This is the window for a bait boat's bow lamp; it lets light out ahead and to both sides.

All sizes run from a datum on the flat deck seat, at the foremost point of the window's outer face.
- The outer face continues the hood's outline: R17 at the nose, then smooth arcs widening aft, 0.4 mm inside the deck's recess.
- The hood's opening is 15.1 mm high at the datum and 9.1 mm at 42 mm aft. From there its edge slopes to 44.7 mm aft at the seat.
- Two posts hold the lamp board. They reach 13.7 mm either side of the centreline, from 17.5 to 22.5 mm aft.
- It must be clear, keep out rain and take knocks against stones.
- Quantity: 8,000 a year.

Clear and knock-proof points to polycarbonate; acrylic is as clear but cracks more easily. The window needs no roof, because the hood covers it, so it is just a curved strip standing on the deck, open above and behind. That moulds without slides.

Both faces lean a little over 1 degree, so the strip is about 2.6 mm thick at the foot and 1.9 mm at the top of the nose. It leaves a single slot in the steel, and the thick edge is the one that is bonded to the deck. The inner face still passes outside the lamp's posts by over 1 mm.

The top edge falls from 15 to 9 mm and the ends slope, parallel to the hood's opening with a gap of 0.1 mm for the adhesive.

The model, in CadQuery:

```python
"""Bow lens. X across from its centreline, Y aft, Z up; the brief's datum lies at (0, 42, 233)."""

import math
import cadquery as cq

DECK_Z = 233
SHOULDER_Y = 173  # the bows run out into the straight sides
HOOD_TIP_Y = 42
HOOD_NOSE_R = 17
HOOD_HALF = 32
HOOD_WALL = 2
LENS_TAIL_Y, LENS_TOP_Z, LENS_TAIL_Z = 84, 248, 242


def profile(points, x0, x1):
    """A side view (y, z), drawn across the boat."""
    return cq.Workplane("YZ", origin=(x0, 0, 0)).polyline(points).close().extrude(x1 - x0)


def hood_plan(grow=0, z=0):
    """The outline of a hood, about its own centreline."""
    tip, half, nose = HOOD_TIP_Y - grow, HOOD_HALF + grow, HOOD_NOSE_R + grow
    shoulder = SHOULDER_Y + grow
    end = math.radians(345)
    x, y = nose * math.cos(end), tip + nose + nose * math.sin(end)
    side = cq.Edge.makeTangentArc(
        cq.Vector(x, y, 0), cq.Vector(-math.sin(end), math.cos(end), 0), cq.Vector(half, shoulder, 0)
    )
    mid = side.positionAt(0.5)
    return (
        cq.Workplane("XY", origin=(0, 0, z))
        .moveTo(-x, y)
        .threePointArc((0, tip), (x, y))
        .threePointArc((mid.x, mid.y), (half, shoulder))
        .lineTo(-half, shoulder)
        .threePointArc((-mid.x, mid.y), (-x, y))
        .close()
        .val()
    )


def hood_prism(grow0, z0, grow1, z1):
    return cq.Workplane(obj=cq.Solid.makeLoft([hood_plan(grow0, z0), hood_plan(grow1, z1)], True))


def lens_wedge():
    """The side view of a bow lens, which narrows to its tail."""
    slope = (LENS_TOP_Z - LENS_TAIL_Z) / (LENS_TAIL_Y - HOOD_TIP_Y)
    return profile([(HOOD_TIP_Y - 10, DECK_Z - 5), (LENS_TAIL_Y + 4, DECK_Z - 5), (LENS_TAIL_Y, LENS_TAIL_Z),
                    (HOOD_TIP_Y - 10, LENS_TOP_Z + 10 * slope)], -HOOD_HALF - 5, HOOD_HALF + 5)


def make_bow_lens():
    return (
        hood_prism(0, DECK_Z, -0.6, DECK_Z + 25)
        .cut(hood_prism(-HOOD_WALL - 0.6, DECK_Z - 1, -HOOD_WALL, DECK_Z + 26))
        .intersect(lens_wedge())
    )


result = make_bow_lens()
```
